- Job: anchors, from inside, the single M6 bolt that holds a weather plate over a round opening in a sheet-steel roof.
- Datum: roof's underside, centre of the opening.
- The opening is 64 across. The sheet round it is pressed upward, and the underside is flat again only beyond 76 across.
- Four more pressed-up bosses at (±31.75, ±31.75), 13 across at their feet.
- A lock nut, 10 across flats, tightens from below at the centre and needs room for a socket.
- Bolt pull: about 500 N, estimated for light tightening.
- The back wall is 42.7 behind the centre; the side walls are far away.
- Removed for good when a conduit hub is fitted. Damp air. 100,000 a year.

The bar has to bridge 76 mm with the bolt pulling at its middle: 500 x 76/4 = 9,500 N mm. A flat strip 24 wide in 1.52 sheet has a section modulus of about 7 mm³ at the bolt hole and would simply fold. Turning both edges down by 12 mm raises that to about 100 mm³, and the stress to expect is 95 MPa.

So it is a channel, stamped from galvanised DX51D: pierced, trimmed, folded and parted in one die. The web lies against the roof and the legs hang down. At 90 long it lands on 7 mm of flat sheet at each end. At 24 wide it passes between the four bosses.

Between the legs there are 21 mm, enough for the nut and a socket. The 6.4 hole lets the M6 bolt through with a little play.

The part in build123d (millimetres):

```python
"""Clamp bar. A channel across the opening, under the roof."""

from build123d import *

T, R = 1.52, 1.52  # 16 gauge sheet, inside bend radius
BAR_L, BAR_W, BAR_H = 90, 24, 12
M6_CLEAR = 6.4


def both_sides(half):
    """A line that starts on the middle, with its mirror image."""
    return [(-x, y) for x, y in half[:0:-1]] + half[1:]


def strip(points, t=T, r=R):
    """Section of bent sheet about the corners of its middle line."""
    with BuildSketch() as section:
        for side in (Side.LEFT, Side.RIGHT):
            with BuildLine():
                FilletPolyline(points, radius=r + t / 2)
                offset(amount=t / 2, side=side)
            make_face()
    return section.sketch


BAR_LINE = [(0, -T / 2), (BAR_W / 2 - T / 2, -T / 2), (BAR_W / 2 - T / 2, -BAR_H)]

with BuildPart() as bar:
    with BuildSketch(Plane.YZ):
        add(strip(both_sides(BAR_LINE)))
    extrude(amount=BAR_L / 2, both=True)
    Hole(M6_CLEAR / 2)

result = bar.part
```
